- Joins a folding arm to a spray drone's body; 12,000 a year.
- Datum: the arm's axis is X, outward; Y is level, toward the pivot; Z is upright; mm.
- Body side: posts above and below grip it on faces at z ±15.5, with M5 screws at x −29.5 and −50.5, y ±14.5. It enters a window 40.6 wide.
- A foam seal of 53 × 38, centred on y 1.5, needs a backing face at x −19.
- Arm side: a nut with a 50 × 3 trapezoidal thread, reaching back to x 3, draws the arm's 46.4 flange against the bracket's end at x 19.
- The arm's knuckle, 22.1 high with its bushes, turns 128 degrees about an upright 6 mm pin at (−8, 29). The pin suits 34 overall.
- A cable plug of 12.5 × 25 must pass through along X.
- Load: 260 N upward at x 559. Chemical mist.

One casting has to take 140 N m at its end face, hinge the arm and let a cable plug through. I die-cast it in A380, drawn along the arm, and machine only what must be true: threads, end face, clamping faces and pivot.

The shank is a tube with a 16 × 26 mm bore, which passes the plug. Four flanges beside it, 6.5 mm thick, take the M5 threads, so no screw opens the wet bore. At the outer screws the moment is 260 N × 588 mm = 153 N m, which gives about 50 MPa.

The threaded stub has a 40 mm bore and 3.25 mm of wall under the thread. It is slotted on the pivot's side, so that the knuckle can swing in. At its foot bending gives 34 MPa (145 N m over 4,320 mm³).

A 4 mm collar backs the seal. Two lugs, 22.6 mm apart, leave the knuckle half a millimetre of play. They needn't be tight, since the nut, not the pin, holds the open arm.

CAD program (CadQuery, mm):

```python
"""Hinge bracket."""

import math
import cadquery as cq

PIVOT_X, PIVOT_Y, PIVOT_D = -8, 29, 6
LUG_R, LUG_IN, LUG_OUT = 7, 11.3, 17
COLLAR_X, COLLAR_T, COLLAR_Y = -19, 4, (-27, 36)
SHANK_END, SHANK_W, SHANK_H, SHANK_R, SHANK_LEAD_IN = -56, 40, 31, 1.5, 0.8
SHANK_STOCK = 0.85  # top and bottom are milled flat, for the body's posts
SHANK_BORE_W, SHANK_BORE_H, SHANK_BORE_R, SHANK_WEB, SHANK_FLANGE = 16, 26, 3, 3, 6.5
SEAT_X, SEAT_PITCH = -40, (21, 29)  # of the M5 screws in the flanges beside the bore
SHANK_SCREWS = [(SEAT_X + a * SEAT_PITCH[0] / 2, c * SEAT_PITCH[1] / 2) for a, c in ((1, 1), (1, -1), (-1, -1), (-1, 1))]
LOCK_THREAD, LOCK_PITCH, LOCK_DEPTH, LOCK_FROM, STUB_END = 50, 3, 1.75, 2.5, 19  # Tr 50 x 3, of which the nut engages four and a half turns
LOCK_TIP = 1.1
LOCK_ANGLE = 30
STUB_FOOT, STUB_BORE, STUB_STOCK = 1, 40, 0.3  # the stub is turned from its end back to its foot
DRAFT, FINE_DRAFT = (math.tan(math.radians(angle)) for angle in (1, 0.6))


def tapered(x, y, size, r, length, draft=FINE_DRAFT):
    """A rounded rectangle about (x, y, 0), drawn along X and narrowing by the draft (widening, if that is negative)."""
    more, wide_end = (-draft * abs(length), length) if draft < 0 else (0, 0)
    direction = 1 if length * draft > 0 else -1
    outline = cq.Sketch().rect(size[0] + 2 * more, size[1] + 2 * more).vertices().fillet(r + more)
    return (
        cq.Workplane(cq.Plane(origin=(x + wide_end, y, 0), xDir=(0, 1, 0), normal=(direction, 0, 0)))
        .placeSketch(outline)
        .extrude(abs(length), taper=math.degrees(math.atan(abs(draft))))
    )


def turned(profile):
    """A half section (x, r) revolved about X."""
    return cq.Workplane("XZ").polyline(profile).close().revolve(360, (0, 0, 0), (1, 0, 0))


COLLAR_H = 2 * (LUG_OUT + 2)


def collar():
    """The bracket's collar, which carries the barrel and the lugs."""
    return tapered(COLLAR_X, sum(COLLAR_Y) / 2, (COLLAR_Y[1] - COLLAR_Y[0], COLLAR_H), 2.5, COLLAR_T)


def thread_turn(narrow, wide, tip, angle, pitch):
    """One turn of a thread's groove about Z, from z = 0: tip wide at the radius narrow, and flaring by the angle toward the radius wide."""
    half = tip / 2 + round(math.tan(math.radians(angle / 2)), 3) * abs(narrow - wide)
    return (
        cq.Workplane("XZ")
        .polyline([(wide, -half), (narrow, -tip / 2), (narrow, tip / 2), (wide, half)])
        .close()
        .sweep(cq.Workplane(obj=cq.Wire.makeHelix(pitch, pitch, narrow)), isFrenet=True)
    )


def fork_gap(half, flare):
    """A slab between the lugs, on the pivot's side; its faces have draft along the arm."""
    ends = [(x, half + flare * (x - PIVOT_X)) for x in (COLLAR_X + COLLAR_T, STUB_END + 1)]
    return cq.Workplane("XZ").polyline([(x, -z) for x, z in ends] + ends[::-1]).close().extrude(-45)


def stub_r(x):
    """The bracket's barrel as cast."""
    return LOCK_THREAD / 2 + STUB_STOCK + FINE_DRAFT * (STUB_END - x)


def shank():
    """A tube for the leads, and four flanges for the screws, which so stay out of the wet bore."""
    inner = SHANK_BORE_W / 2 + SHANK_WEB
    hollow = tapered(SHANK_END, inner + SHANK_W / 2, (SHANK_W, SHANK_H - 2 * SHANK_FLANGE), 0.9, COLLAR_X - SHANK_END)
    return (
        tapered(COLLAR_X, 0, (SHANK_W, SHANK_H + 2 * SHANK_STOCK), SHANK_R, SHANK_END - COLLAR_X, DRAFT)
        .faces("<X")
        .edges()
        .chamfer(SHANK_LEAD_IN)
        .cut(hollow)
        .cut(hollow.rotate((0, 0, 0), (1, 0, 0), 180))
    )


def bracket_body(stub):
    """Shank, collar, lugs and a barrel whose end has that outline (x, r). The arm's knuckle swings through the slot between the lugs."""
    back = COLLAR_X + COLLAR_T
    lug_r = LUG_R - 0.3
    lugs = (
        cq.Workplane("XY")
        .moveTo(back - 1, 8)
        .lineTo(0, 8)
        .lineTo(PIVOT_X + lug_r, PIVOT_Y)
        .threePointArc(
            (PIVOT_X + lug_r * math.sqrt(0.5), PIVOT_Y + lug_r * math.sqrt(0.5)),
            (PIVOT_X, PIVOT_Y + lug_r),
        )
        .lineTo(back - 1, PIVOT_Y + LUG_R - 0.15)
        .close()
        .extrude(LUG_OUT + 1, both=True)
        .intersect(fork_gap(LUG_OUT, -FINE_DRAFT))
    )
    barrel = turned([(COLLAR_X + 1, 0), (COLLAR_X + 1, stub_r(COLLAR_X + 1)), *stub, (stub[-1][0], 0)])
    barrel_bore = turned([(back, 0), (back, STUB_BORE / 2 - 0.6), (STUB_END + 1, STUB_BORE / 2), (STUB_END + 1, 0)])
    shank_bore = tapered(SHANK_END, 0, (SHANK_BORE_W, SHANK_BORE_H), SHANK_BORE_R, back - SHANK_END, -FINE_DRAFT)
    return (
        shank()
        .union(collar())
        .union(lugs)
        .union(barrel)
        .cut(barrel_bore)
        .cut(shank_bore)
        .cut(fork_gap(LUG_IN, FINE_DRAFT))
    )


STUB_ROOT = LOCK_THREAD / 2 - LOCK_DEPTH
STUB_TURNS = 6

r = LOCK_THREAD / 2
bracket = bracket_body([(STUB_FOOT, stub_r(STUB_FOOT)), (STUB_FOOT, r), (STUB_END - 1, r), (STUB_END, r - 1)])

groove = thread_turn(STUB_ROOT, r + 0.2, LOCK_TIP, LOCK_ANGLE, LOCK_PITCH).val()
for k in range(STUB_TURNS):
    start = cq.Plane.named("YZ", origin=(LOCK_FROM + k * LOCK_PITCH, 0, 0))
    bracket = bracket.cut(cq.Workplane(obj=groove.moved(cq.Location(start))))

bracket = bracket.cut(cq.Workplane("XY").center(PIVOT_X, PIVOT_Y).circle(PIVOT_D / 2).extrude(LUG_OUT + 10, both=True))

for s in (1, -1):
    bracket = bracket.cut(
        cq.Workplane("XY", origin=((COLLAR_X + SHANK_END) / 2, 0, s * SHANK_H)).box(COLLAR_X - SHANK_END, SHANK_W, SHANK_H)
    )

# M5 in the upper and the lower flanges, for the screws through the body's posts
bracket = bracket.cut(cq.Workplane("XY").pushPoints(SHANK_SCREWS).circle(5 / 2).extrude(SHANK_H, both=True))

result = bracket
```
